- Sets how hard a vacuum gate presses on its seat, by filling the gap between the gate's back and the steel tongue that carries it.
- The gap is 0.5 mm nominally. Each valve needs its own value, up to 0.3 mm either way. I estimate that 0.1 mm changes the closing force by 0.2 kN.
- Datum: the gate's lower edge and the middle of its length. The tongue covers the gate from this edge to 36 mm above it, over a length of 216.
- On a line 25 mm above the edge, M6 screws pass at 0 and ±80 mm, and 6 mm dowels at ±100.
- The dowels are pressed into the tongue and end in blind slots in the gate, 9 mm long. No gas may stay trapped there.
- Load up to 3.3 kN, square to the faces. Vacuum 1e-6 Pa, up to 150 °C.
- 300 fitted a year.

Since the thickness is only known once a valve stands on its test seat, the shim has to be cheap to keep in steps. It is a flat piece laser-cut from 304 sheet, 0.5 mm nominally and chosen between 0.2 and 0.8. Every thickness uses the same outline.

At 36 x 216 mm it fills the whole contact between tongue and gate. The 3.3 kN then presses with about 0.4 MPa on average.

All five holes are 6.6 mm. The dowels line up gate and tongue directly, so the shim only has to clear them.

A plain shim would close the gate's blind dowel slots like a lid, and the air in them would leak out slowly and spoil the vacuum. So a 2 mm wide slit runs from each dowel hole to the shim's end. It is cut with the outline and costs no extra operation.

The part in CadQuery (millimetres):

```python
"""Gate shim."""

import cadquery as cq

SIDES = (-1, 1)
CLEAR = {3: 3.4, 4: 4.5, 5: 5.5, 6: 6.6, 8: 9}
GATE_X = 100
GATE_BOLT_X = 125
GATE_BOLT_Y = (-80, 0, 80)
GATE_DOWEL_Y = (-100, 100)
GATE_SHIM_T = 0.5  # chosen from 0.2 to 0.8 on the test seat to set the clamping force
GATE_VENT_W = 2  # a slit in each end of the shim vents the gate's blind dowel slot
HEAD_X = 88
HEAD_L = 216
HEAD_W = 48

shim = (
    cq.Workplane("XY")
    .box(HEAD_X + HEAD_W - GATE_X, HEAD_L, GATE_SHIM_T, centered=(False, True, False))
    .faces(">Z")
    .workplane(origin=(0, 0, 0))
    .pushPoints([(GATE_BOLT_X - GATE_X, y) for y in GATE_BOLT_Y + GATE_DOWEL_Y])
    .hole(CLEAR[6])
    .pushPoints([(GATE_BOLT_X - GATE_X, s * HEAD_L / 2) for s in SIDES])
    .rect(GATE_VENT_W, HEAD_L - 2 * max(GATE_DOWEL_Y))
    .cutBlind(-GATE_SHIM_T)
)

result = shim
```
